A centrifuge's motor pokes up through a 120 mm hole in the floor of its cold bowl. This part closes the gap, so that water can't run down onto the motor. Heights are from the bowl's floor.

- Motor: a 60 mm nose from 9.7 to 28 mm up, and an 88 mm body below that. It stands on rubber and sways; the seal must follow.
- Bowl: flat stainless floor round the hole.
- Carriers swing past above. Their lower edges move on a 57.5 mm radius about pivots that lie 77 mm from the motor's axis and 76 mm up.
- Condensate and spills at 4 °C; wiped with 70% ethanol.
- It has to come off when the motor is changed.
- 600 a year.

One end must stay on the floor while the other sways with the motor, so the part is a soft cap. EPDM stays flexible in the cold and stands water and ethanol.

A flat ring, 122 to 144 mm across, is bonded to the floor and can be peeled off. From it a wall rises 16 mm, so a puddle can't reach the hole. The wall stays about 15 mm clear of the motor's body, which leaves room to sway.

The roof climbs to the nose in steps at 16, 19 and 22 mm. They follow the arc of the carriers with about 5 mm to spare. Wall and roof are about 2.5 mm thick, so they bend easily.

The collar is 4 mm thick with a 57 mm bore. On the 60 mm nose it is stretched by 5% and grips without a clamp.

The shape only widens downward, so it leaves a simple compression mould without undercuts.

The part in OpenSCAD (millimetres):

```openscad
// Motor boot.

$fn = 180;

nose_d = 60;
hug = 0.95 * nose_d / 2;  // stretched over the motor's nose

corner_steps = 10;

function xy(p) = [p[0], p[1]];
function unit(v) = v / norm(v);

// Points of an arc of radius r that rounds corner p between its neighbours a and b
function rounded(a, p, b, r) =
    let (
        u = unit(a - p),
        v = unit(b - p),
        half = acos(u * v) / 2,
        centre = p + unit(u + v) * r / sin(half),
        start = p + u * r / tan(half) - centre,
        from = atan2(start[1], start[0]),
        sweep = sign(cross(v, u)) * (180 - 2 * half)
    )
    [for (i = [0 : corner_steps])
        centre + r * [cos(from + sweep * i / corner_steps),
                      sin(from + sweep * i / corner_steps)]];

// A face through (x, y) corners; a third number rounds that corner.
module outline(points) {
    n = len(points);
    polygon([
        for (i = [0 : n - 1])
            each len(points[i]) > 2
                ? rounded(xy(points[(i + n - 1) % n]), xy(points[i]),
                          xy(points[(i + 1) % n]), points[i][2])
                : [points[i]]
    ]);
}

module boot() {
    rotate_extrude()
        outline([
            [61, 0], [72, 0], [72, 2.5, 1.5], [63, 2.5, 1],
            [61, 16, 3], [54, 16, 1], [52, 19, 1], [47, 19, 1],
            [45, 22, 1], [hug + 4, 22, 1.5], [hug + 4, 27], [hug, 27],
            [hug, 19.5], [43.7, 19.5], [45.7, 16.5], [50.7, 16.5],
            [52.7, 13.5], [58.8, 13.5, 1]
        ]);
}

boot();
```
